Design one half of a pair of pliers that two robot wrists squeeze together. Each half turns on a central 5 mm pin and is held at its handle by another, 55 mm away, both in pairs of flanged 13 × 4 bearings with 12 mm over the flanges. The two halves lie in layers 15 mm apart, yet must grip in one plane. The wrists move between 65 and 106 mm apart. The pliers must stop themselves at both ends, since the handles lie in line at 110 mm. They hold round parts about 30 mm across and up to 0.1 kg, and smaller ones at the tips, on 1 mm rubber pads, 10 mm high, that are glued on. Each handle is pressed with about 1.3 N. Four halves a year, for indoor use.

The forces are only a few newtons, so the shape matters more than the strength. Solid ABS, printed flat with support under the raised finger, makes it without tooling. Both bearing seats are then reamed to 12.95 mm.

One shape serves as both halves, the second turned over. The finger is cranked by 7.5 mm, half the distance between the layers, so the two fingers face each other over their full 10 mm height.

The finger runs 42 mm out and turns through 90°. With a pad on each flank, this square crook centres round parts from 25 to 36 mm. At 37 mm they touch the 23 mm bosses at the pivot.

The tip is cut along a line at 36° to the handle, so the tip pads meet when the wrists are 2 × 55 × sin 36° = 65 mm apart. A face on the crank meets the other handle at 106 mm, short of dead centre.

The part in FreeCAD (millimetres):

```python
"""Jaw. One half of the pliers, about its pivot; the other half is the same piece turned over."""

import math
import FreeCAD as App
import Part
from FreeCAD import Vector

LINK_BEARING = (5, 13, 4, 7.6)
BREAK = 0.3  # lead-in chamfer
PRESS_SMALL = 0.05
LINK_SEAT = LINK_BEARING[1] - PRESS_SMALL
JAW_BOSS_D, JAW_T, JAW_PITCH, JAW_BAR_W = 23, 10, 15, 9
HANDLE_L, FINGER_ROOT_L = 55, 42
TIP_ROUND = 1
CRANK_AT, CRANK_STEP, CRANK_END = 12, 13.5, 21  # each finger is cranked by half the jaws' pitch, so that both lie in one plane
SHUT_ANGLE, OPEN_SPAN = 36, 106  # the fingertips meet with each handle at that angle, and the cranks meet the handles with the wrists that far apart
PAD_T = 1
FINGER_Z = (JAW_PITCH + JAW_T) / 2  # the middle of a part 30 across, from the lower jaw's underside


def sin(degrees):
    return math.sin(math.radians(degrees))


def cos(degrees):
    return math.cos(math.radians(degrees))


def half_section(points):
    return Part.Face(Part.makePolygon([Vector(x, 0, z) for x, z in points + points[:1]]))


def rims(part, *diameters):
    """The full circles of those diameters."""
    return [e for e in part.Edges if isinstance(e.Curve, Part.Circle) and e.isClosed() and any(abs(2 * e.Curve.Radius - d) < 1e-4 for d in diameters)]


low, high, far = FINGER_Z - JAW_T / 2, FINGER_Z + JAW_T / 2, 2 * HANDLE_L
wide_open = 180 - 2 * math.degrees(math.asin(OPEN_SPAN / 2 / HANDLE_L))

# the bar, with a square crook that centres a round part
half_w = JAW_BAR_W / 2
bend = FINGER_ROOT_L - JAW_BAR_W  # x of the bend's centre
r_out, r_in = JAW_BAR_W + half_w, JAW_BAR_W - half_w
x_out, x_in = FINGER_ROOT_L + half_w, FINGER_ROOT_L - half_w
# the fingertip is cut along the line x * sin + y * cos = PAD_T
tip_x = x_out - TIP_ROUND
tip_y = (PAD_T + TIP_ROUND - tip_x * sin(SHUT_ANGLE)) / cos(SHUT_ANGLE)

p1 = Vector(-HANDLE_L, half_w, 0)
p2 = Vector(bend, half_w, 0)
p3 = Vector(x_out, -JAW_BAR_W, 0)
p4 = Vector(x_out, tip_y, 0)
p5 = Vector(tip_x - TIP_ROUND * sin(SHUT_ANGLE), tip_y - TIP_ROUND * cos(SHUT_ANGLE), 0)
p6 = Vector(x_in, (PAD_T - x_in * sin(SHUT_ANGLE)) / cos(SHUT_ANGLE), 0)
p7 = Vector(x_in, -JAW_BAR_W, 0)
p8 = Vector(bend, -half_w, 0)
p9 = Vector(-HANDLE_L, -half_w, 0)
plan = Part.Wire([
    Part.LineSegment(p1, p2).toShape(),
    Part.Arc(p2, Vector(bend + r_out * cos(45), -JAW_BAR_W + r_out * sin(45), 0), p3).toShape(),
    Part.LineSegment(p3, p4).toShape(),
    Part.Arc(p4, Vector(tip_x, tip_y - TIP_ROUND, 0), p5).toShape(),
    Part.LineSegment(p5, p6).toShape(),
    Part.LineSegment(p6, p7).toShape(),
    Part.Arc(p7, Vector(bend + r_in * cos(45), -JAW_BAR_W + r_in * sin(45), 0), p8).toShape(),
    Part.LineSegment(p8, p9).toShape(),
    Part.LineSegment(p9, p1).toShape(),
])
jaw = Part.Face(plan).extrude(Vector(0, 0, high))
centres = [Vector(0, 0, 0), Vector(-HANDLE_L, 0, 0)]
jaw = jaw.multiFuse([Part.makeCylinder(JAW_BOSS_D / 2, high, c) for c in centres]).removeSplitter()

side = [(-far, 0), (CRANK_AT, 0), (CRANK_END, low), (far, low), (far, high), (CRANK_STEP, high), (CRANK_STEP, JAW_T + CRANK_STEP - CRANK_AT), (CRANK_AT, JAW_T), (-far, JAW_T)]
profile = half_section(side)
profile.translate(Vector(0, -far, 0))
jaw = jaw.common(profile.extrude(Vector(0, 2 * far, 0)))

# the face on which the other handle stops
stop = Part.makeBox(far, JAW_BAR_W, JAW_T, Vector(-far / 2, -JAW_BAR_W / 2, JAW_PITCH - 1))
stop.rotate(Vector(0, 0, 0), Vector(0, 0, 1), wide_open)
jaw = jaw.cut(stop)

for c in centres:
    jaw = jaw.cut(Part.makeCylinder(LINK_SEAT / 2, high + 2, c - Vector(0, 0, 1)))
jaw = jaw.removeSplitter()
jaw = jaw.makeChamfer(BREAK, rims(jaw, LINK_SEAT))

result = jaw
Part.show(result)
```
